In this wafer dryer the motor hangs on rubber mounts behind a fixed steel bowl, and a rubber boot 1.6 mm thick closes the gap between them. We need the part that clamps the boot's outer rim to the bowl's rear face.

That face is the datum. It has a 132 mm hole and, on a 152 mm circle, six M4 studs 12 mm long. Each stud has a weld flange 5.5 mm across and 1.2 mm high, and takes a lock nut 5 mm high. The boot is 166 mm across, with its sealing bead at 139 mm and 6 mm holes that let the stud flanges through.

The same part must stop the drive, estimated at 14.5 kg, when a jolt moves it 4 mm sideways. The drive's housing is 104 mm across there. A 172 mm hole in the plate behind the bowl gives the room. It is dry there, and up to 70 °C. We build 300 a year.

Clamping the boot and stopping the drive can both be done by one flat ring, laser-cut from 304 sheet and tumbled.

- **Bore:** 112 mm, which is the 104 mm housing plus 4 mm of sway all round.
- **Outside:** 166 mm, the same as the boot, so the whole rim is covered. It stays 3 mm clear of the hole in the plate behind.
- **Thickness:** 4.76 mm. Boot, ring and nut add up to 1.6 + 4.76 + 5 = 11.4 mm on a 12 mm stud. With 6.35 mm sheet they would need 12.95 mm, and the nut's locking end would not be filled.
- **Stud holes:** 4.8 mm. They pass the M4 threads with 0.4 mm to spare all round, but not the 5.5 mm flanges. The ring therefore lands on the flanges, and the rubber cannot be crushed below 1.2 mm however hard the nuts are tightened.

CAD program (CadQuery, mm):

```python
"""Seal ring. Clamps the boot's outer rim; its bore stops the drive's housing when the drive is jolted.

z = 0 is the face under the nuts; the bowl's rear face, the datum, lies beyond the other face, toward +z.
"""

import cadquery as cq

PLATE5 = 4.76
HOUSING_D = 104
SEAL_RING_D = 166
DRIVE_SWAY = 4

result = (
    cq.Workplane("XY")
    .circle(SEAL_RING_D / 2)
    .circle(HOUSING_D / 2 + DRIVE_SWAY)
    .extrude(PLATE5)
    .polarArray(152 / 2, 30, 360, 6)
    .circle(4.8 / 2)
    .cutThruAll()
)
```
